This is the last wheel of a gear train that drives a slow crank at 5 rpm. It must turn its shaft at a fifth of the speed of a 12-tooth pinion: module 0.8, 20 degrees, shifted +0.3, on an axis 28.8 mm away.

Take the shaft's flange as datum; the wheel rests on it. The flange is 11 mm across. Above it the shaft is 8 mm round with two flats 5.5 mm apart. The pinion's teeth span -0.5 to 7.5 mm. Three pegs in the gearbox roof, at 13 mm radius, end 6.4 mm up and hold the wheel down. The box floor is 2.5 mm below the datum, and the nearest side wall 25.7 mm from the axis.

The shaft passes 0.45 N m at worst. Greased, indoors, 1,000 a year.

Five to one from 12 teeth means 60 teeth. They are shifted -0.3, which balances the pinion's shift and keeps the standard 28.8 mm between axes. The tip diameter of 49.1 mm clears the wall by 1.1 mm.

I mould it in acetal. The tooth force is 0.45 / 0.024 = 19 N, and a 6 mm face holds the root stress near 16 MPa. That face also stays 0.4 mm under the roof pegs.

The bore has two flats with 0.15 mm of play, so the wheel drops on by hand and needs no pin. A 12 mm hub rises 2 mm above the teeth, inside the ring of pegs, and gives the flats 8 mm of length. A dish 3.6 mm deep in the underside leaves a 2.4 mm web and a rim of similar thickness, which limits warping. A small chamfer at the lower end of the bore clears the shaft's corner at its flange.

CAD program (FreeCAD, mm):

```python
"""Output gear. Keyed on the shaft's flats, and seated on its flange."""

import math
import FreeCAD as App
import Part
from FreeCAD import Vector

MODULE, SHIFT, BACKLASH = 0.8, 0.3, 0.16
OUTPUT_WHEEL = 60
OUTPUT_FACE = 6
OUTPUT_DISH = 3.6
SHAFT_D = 8
SHAFT_FLATS = 5.5


def peg(d, root, tip, draft):
    """A round between two heights, d across at its tip and drafted from its root."""
    height = abs(tip - root)
    radii = (d / 2 + height * math.tan(math.radians(draft)), d / 2)
    if root > tip:
        radii = radii[::-1]
    return Part.makeCone(*radii, height, Vector(0, 0, min(root, tip)))


def polar(r, angle):
    return Vector(r * math.cos(math.radians(angle)), r * math.sin(math.radians(angle)), 0)


def toothed(teeth, shift):
    """Involute outline of 20 degrees, with a tooth on +x."""
    pressure, pitch = math.radians(20), MODULE * teeth / 2
    base, root, tip = pitch * math.cos(pressure), pitch - MODULE * (1.25 - shift), pitch + MODULE * (1 + shift)

    def flank(r, middle, side):
        roll = math.acos(base / r)
        half = (MODULE * (math.pi / 2 + 2 * shift * math.tan(pressure)) - BACKLASH / 2) / (2 * pitch) + math.tan(pressure) - pressure - math.tan(roll) + roll
        return polar(r, middle + side * math.degrees(half))

    step = 360 / teeth
    radii = (root, root + 0.4 * (tip - root), tip)
    edges = []
    for middle in (k * step for k in range(teeth)):
        edges += [
            Part.Arc(*(flank(r, middle, -1) for r in radii)).toShape(),
            Part.makeLine(flank(tip, middle, -1), flank(tip, middle, 1)),
            Part.Arc(*(flank(r, middle, 1) for r in reversed(radii))).toShape(),
            Part.makeLine(flank(root, middle, 1), flank(root, middle + step, -1)),
        ]
    return Part.Face(Part.Wire(edges))


def two_flats(d, flats, play=0):
    r, y = (d + play) / 2, (flats + play) / 2
    x = math.sqrt(r**2 - y**2)
    return Part.Face(Part.Wire([
        Part.Arc(Vector(x, -y, 0), Vector(r, 0, 0), Vector(x, y, 0)).toShape(),
        Part.makeLine(Vector(x, y, 0), Vector(-x, y, 0)),
        Part.Arc(Vector(-x, y, 0), Vector(-r, 0, 0), Vector(-x, -y, 0)).toShape(),
        Part.makeLine(Vector(-x, -y, 0), Vector(x, -y, 0)),
    ]))


hub = OUTPUT_FACE + 2
gear = toothed(OUTPUT_WHEEL, -SHIFT).extrude(Vector(0, 0, OUTPUT_FACE))
gear = gear.cut(peg(MODULE * OUTPUT_WHEEL - 7, 0, OUTPUT_DISH, 2))
gear = gear.fuse(peg(SHAFT_D + 4, OUTPUT_DISH, 0, 2))
gear = gear.fuse(peg(SHAFT_D + 4, OUTPUT_FACE, hub, 2)).removeSplitter()
gear = gear.cut(two_flats(SHAFT_D, SHAFT_FLATS, 0.15).extrude(Vector(0, 0, hub))).removeSplitter()

# the bore's lower rim
rim = [e for e in gear.Edges if e.BoundBox.ZMax < 0.01 and e.Vertexes[0].Point.Length < SHAFT_D / 2 + 1]
gear = gear.makeChamfer(0.3, rim)

result = gear
Part.show(result)
```
